- The one moving piece of a siphon's foot valve. Inflow from below opens it; it must shut by its own weight, even when slightly tilted.
- Datum: lower edge of the seat, z = 0, up positive.
- Seat: 45 degree cone, from 7 mm across at z = 0 to 12.7 mm at z = 2.85.
- Chamber above the seat: 12.7 mm, widening to 13 mm at z = 13.2.
- Stop: the underside of a ring with a 10 mm bore, at z = 13.2. Lift should be 3 to 5 mm, and the ring's bore must stay open.
- Debris up to 1.65 mm can arrive and must pass.
- Liquids up to a density of 1.10, with yeast that settles.
- 1.2 bar from above when shut.
- 50,000 a year, food contact.

Acetal has a density of 1.41 and sinks in any liquid listed; PP would float, and so would ABS in the heaviest. It is injection moulded.

The sealing face is part of a ball of 5.5 mm radius. It touches the cone on a 7.8 mm circle and seals at any small tilt. The head is only 9 mm across, which leaves about 1.9 mm to the chamber wall, more than the 1.65 mm debris.

Three fins, 1.2 mm thick, guide it with 0.2 mm of play at their lower corners. Below that they slope back, clear of the seat. They end at z = 9.7, so the lift is 3.5 mm, and they meet the ring outside its bore. The head's top slopes outward to shed yeast.

The sprue sits on the flat nose, which hangs in the throat. The partings run along the head's rim and the fins' feet, away from the ball face.

The model, in FreeCAD:

```python
"""Poppet. Closed head with three guide fins; its ball face seals at any tilt, and its roof sheds yeast. The origin lies in the seat's throat."""

import FreeCAD as App
import Part
from FreeCAD import Vector
from math import pi, radians, sqrt, tan

DRAFT_ANGLE = 0.6  # on bores and walls, a side
DRAFT = tan(radians(DRAFT_ANGLE))
NECK_D = 15.6
NECK_WALL = 1.3
THROAT_D, THROAT_Z = 7, -14.5  # lower edge of the 45 degree seat; its height is counted from the top of the stop ring
POPPET_D, POPPET_BALL_R, LIFT = 9, 5.5, 3.5
POPPET_NOSE, POPPET_RIM, POPPET_ROOF = -0.5, 1.8, 2.4  # heights over the throat's edge
FINS, FIN_T, FIN_FOOT, FIN_PLAY = 3, 1.2, 3.2, 0.2
RETAINER_T = 1.3
CHAMBER_R = NECK_D / 2 - NECK_WALL
SEAT_R = CHAMBER_R + DRAFT * THROAT_Z  # where the seat meets the chamber's wall
POPPET_H = -RETAINER_T - LIFT - THROAT_Z  # above the throat's edge
FIN_R = SEAT_R - FIN_PLAY

O, Z = Vector(0, 0, 0), Vector(0, 0, 1)

r, centre = POPPET_D / 2, POPPET_BALL_R * sqrt(2) - THROAT_D / 2
nose = Vector(sqrt(POPPET_BALL_R**2 - (centre - POPPET_NOSE) ** 2), 0, POPPET_NOSE)
edge = Vector(r, 0, centre - sqrt(POPPET_BALL_R**2 - r**2))
ball_x = (edge.x + nose.x) / 2
ball = Vector(ball_x, 0, centre - sqrt(POPPET_BALL_R**2 - ball_x**2))  # between edge and nose

# the fins' outline, clear of the seat
outline = [(0, 0), (FIN_R - FIN_FOOT, 0), (FIN_R, FIN_FOOT), (FIN_R - DRAFT * (POPPET_H - FIN_FOOT), POPPET_H), (0, POPPET_H), (0, 0)]
envelope = Part.Face(Part.makePolygon([Vector(0, y, z) for y, z in outline])).revolve(O, Z, 360)

# one fin, from the inner corners outwards, thinner towards the top
corner = Vector(FIN_T / 2 / tan(pi / FINS), FIN_T / 2, 0)
top_y = FIN_T / 2 - DRAFT * POPPET_H
section = [(-FIN_T / 2, 0), (FIN_T / 2, 0), (top_y, POPPET_H), (-top_y, POPPET_H), (-FIN_T / 2, 0)]
fin = Part.Face(Part.makePolygon([Vector(corner.x, y, z) for y, z in section]))
fin = fin.extrude(Vector(CHAMBER_R - corner.x, 0, 0)).common(envelope)

# the core between the fins, starting inside the head; its corners are hollowed by cones that widen with the draft
angles = [360 * i / FINS for i in range(FINS)]
corners = [App.Rotation(Z, a).multVec(corner) + Vector(0, 0, POPPET_RIM) for a in angles]
core = Part.Face(Part.makePolygon(corners + corners[:1])).extrude(Vector(0, 0, POPPET_H - POPPET_RIM))
hollow = Part.makeCone(0, DRAFT * POPPET_H, POPPET_H, corner)
for a in angles:
    core = core.cut(hollow.rotated(O, Z, a))

profile = Part.makePolygon([nose, Vector(0, 0, POPPET_NOSE), Vector(0, 0, POPPET_ROOF), Vector(r, 0, POPPET_RIM), edge])
head = Part.Face(Part.Wire([Part.Arc(edge, ball, nose).toShape()] + profile.Edges)).revolve(O, Z, 360)

result = head.multiFuse([core] + [fin.rotated(O, Z, a) for a in angles]).removeSplitter()
Part.show(result)
```
